The moving half of a contactor's AC magnet is yours. It is drawn 5.5 mm onto a fixed magnet and pulls three contacts shut against 25 N of springs. Depths below are in mm behind the fixed pole faces, with the magnet closed.

- Fixed poles: one of 14×20 in the middle and two of 8×20 at the ends, 58 overall. The middle one stands 0.2 back. A copper shading ring round part of each end pole keeps some pull while the main flux passes through zero.
- Coil: 1,500 turns, 120 V, 60 Hz. Its bobbin is 41.2 across between the end poles, starts at depth 12 and has a 14.5×20.8 bore.
- Guide: an opening of 20.8×58.5 in the housing.
- Yoke: cheeks 20.8 apart hold a 3 mm cross pin at depth 17, on the centre line. A rib meets the armature's back at depth 21.

It must close without buzzing and run cool in a sealed box. Plan for 4,000 a year.

Alternating flux would heat a solid block, so the armature is a 20 mm stack of 0.5 mm electrical-steel sheets, stamped and interlocked. The three pole faces are then ground in one plane, so that both end legs seat on the shaded poles and do not buzz.

It is an E, 58 mm long and 21 mm high, with legs of 8, 14 and 8 mm to match the fixed poles. The middle leg runs inside the coil. The 14 mm windows leave 0.4 mm beside the bobbin, and their 13 mm depth leaves 1 mm under it when closed.

Peak flux density in the middle leg is about 120 / (4.44 × 60 × 1,500 × 0.00028 m²) = 1.1 T. Half that flux turns each way into the back, so 7 mm would match the leg. The back is 8 mm.

The 3 mm pin hole sits in the back on the centre line. The flux divides there, so the hole blocks little of it.

The part in build123d (millimetres):

```python
"""Armature. Its back is on z = 0 and its pole faces are at z = 21, so depth in the brief is 21 - z.

ARMATURE_Z (its back, with the magnet open) and POLE_Z (the fixed pole faces) are heights above the panel
that the contactor is mounted on.
"""

from build123d import *

CUT = Mode.SUBTRACT
CONTACT_GAP = 4
OVERTRAVEL = 1.5
STROKE = CONTACT_GAP + OVERTRAVEL
STACK, CORE_L, CORE_BACK, MID_LEG, END_LEG = 20, 58, 8, 14, 8
ARMATURE_Z = 44.5
POLE_Z = 71


def e_core(height):
    """An E lamination with its back on y = 0."""
    window = (CORE_L - MID_LEG) / 2 - END_LEG
    with BuildSketch() as sheet:
        Rectangle(CORE_L, height, align=(Align.CENTER, Align.MIN))
        with Locations(*[(s * (MID_LEG + window) / 2, CORE_BACK) for s in (-1, 1)]):
            Rectangle(window, height, align=(Align.CENTER, Align.MIN), mode=CUT)
    return sheet.sketch


stock = 0

with BuildPart() as part:
    with BuildSketch(Plane.YZ):
        add(e_core(POLE_Z - STROKE - ARMATURE_Z + stock))
        with Locations((0, CORE_BACK / 2)):
            Circle(1.5, mode=CUT)
    extrude(amount=STACK / 2, both=True)

result = part.part
```
